A ring magnet, 18 × 12 × 3 mm and magnetised along its axis, rides on a piston hub 11.9 mm across and 5 mm long. It needs a pole piece on each face to lead its field outward to switches whose slots begin 12 mm from the axis. An O-ring of 1.5 mm cord shares the hub and must be squeezed by about a sixth when a cover closes the hub's end, which holds the stack without rattling. The cylinder's bore is 20 mm, and the pieces must not touch it. With two per cylinder, 10,000 are needed a year.

The job asks for soft magnetic steel in a flat ring, so I stamp it from DC01 strip. A compound die pierces and blanks in one stroke, which keeps hole and rim concentric. Tumbling removes the burr, and zinc plating guards against rust.

The rim matches the magnet at 18 mm and stays 1 mm clear of the bore. The hole is 12.2 mm, loose on the 11.9 mm hub, so the disc lies flat against the magnet. The stack sets the thickness: two discs of 0.38 mm and the magnet take 3.76 mm of the 5 mm hub. The remaining 1.24 mm squeezes the 1.5 mm cord by 17%.

CAD program (FreeCAD, mm):

```python
"""Pole disc."""

import FreeCAD as App
import Part
from FreeCAD import Vector

MAGNET_OD = 18
DISC_ID, DISC_T = 12.2, 0.38

disc = Part.makeCylinder(MAGNET_OD / 2, DISC_T)
disc = disc.cut(Part.makeCylinder(DISC_ID / 2, DISC_T))

result = disc
Part.show(result)
```
